Inside the robot's torso two upright posts carry the screen's electronics. This part spans them and holds a small computer and a USB hub.

Datum: midway between the posts, in the plane of their front faces. The posts are 30 mm wide, 220 mm apart between centres, and have slots for M5 nuts at any height.
- Computer, 0.6 kg, 116 mm wide, 140 mm high with its foot and 48 mm deep: M4 foot holes 75 mm across by 128 mm high, centred 55 mm above the datum.
- Hub, 0.14 kg, 128 mm wide with its foot, 40 mm high and 22 mm deep: two M4 foot holes 116 mm apart, 55 mm below the datum.

Both units sit behind the part, between the posts. A monitor covers the front for good, so service comes from behind, through a hatch 146 mm wide and 256 mm high, centred 55 mm above the datum. A technician must be able to swap either unit with one screwdriver. About a dozen thin cables pass here and must be tied down. Dry; 60 a year.

The load is under 8 N, so access decides this part, not strength. It is a flat sheet of 2 mm aluminium, 246 by 270 mm, laser-cut, with no bends.

It lies on the front faces of the posts, held by four M5 screws in 5.5 mm holes, 220 mm apart both ways. That leaves the whole space between the posts to the two units.

Nobody can reach the front once the monitor is in. The six unit screws therefore come from behind and go into clinch nuts, pressed into 5.4 mm holes before the tray is fitted. All six lie within 58 mm of the upright middle line, so a screwdriver reaches them through the hatch.

Eight slots of 3 by 8 mm take cable ties. They stand in two columns on each side, with one row beside the computer and one below the hub.

The part in FreeCAD (millimetres):

```python
"""Computer tray. Its units are screwed on from behind, through the hatch; the slots take cable ties.

Drawn lying flat, with the datum as origin: y is up, and z points forward from the posts' front faces.
TRAY_Z, COMPUTER_Z, HUB_Z and TIE_Z are heights above the floor; the datum lies at TRAY_Z.
"""

import FreeCAD as App
import Part
from FreeCAD import Vector

ALU = 2
CLEAR = {2.5: 2.9, 3: 3.4, 4: 4.5, 5: 5.5, 6: 6.6, 8: 9}  # ISO 273 medium
CLINCH_HOLE = 5.4  # M4 self-clinching nut
SIDES = (1, -1)
PROFILE_X = 110
TRAY_Z, TRAY, TRAY_SCREWS, TIE_X, TIE_Z = 1040, (246, 270), 220, (62, 86), (935, 1120)
COMPUTER_Z = 1095
COMPUTER_PITCH = (75, 128)
HUB_Z = 985
HUB_PITCH = (116, 0)


def grid(width, length, x=0, y=0):
    return [(x + i * width / 2, y + j * length / 2) for i in (SIDES if width else (0,)) for j in (SIDES if length else (0,))]


TRAY_UNIT_POINTS = grid(*COMPUTER_PITCH, y=COMPUTER_Z - TRAY_Z) + grid(*HUB_PITCH, y=HUB_Z - TRAY_Z)


def circles(points, diameter):
    return [Part.makeCylinder(diameter / 2, ALU, Vector(x, y, 0)) for x, y in points]


def slot(x, y, length, width):
    r = width / 2
    h = length / 2 - r
    a, b = Vector(x + r, y - h, 0), Vector(x + r, y + h, 0)
    c, d = Vector(x - r, y + h, 0), Vector(x - r, y - h, 0)
    wire = Part.Wire([
        Part.LineSegment(a, b).toShape(),
        Part.Arc(b, Vector(x, y + h + r, 0), c).toShape(),
        Part.LineSegment(c, d).toShape(),
        Part.Arc(d, Vector(x, y - h - r, 0), a).toShape(),
    ])
    return Part.Face(wire).extrude(Vector(0, 0, ALU))


part = Part.makeBox(*TRAY, ALU, Vector(-TRAY[0] / 2, -TRAY[1] / 2, 0))
part = part.makeFillet(6, [e for e in part.Edges if abs(e.CenterOfMass.z - ALU / 2) < 1e-6])

cutters = circles(grid(2 * PROFILE_X, TRAY_SCREWS), CLEAR[5])
cutters += circles(TRAY_UNIT_POINTS, CLINCH_HOLE)
cutters += [slot(side * x, z - TRAY_Z, 8, 3) for side in SIDES for x in TIE_X for z in TIE_Z]

result = part.cut(cutters)
Part.show(result)
```
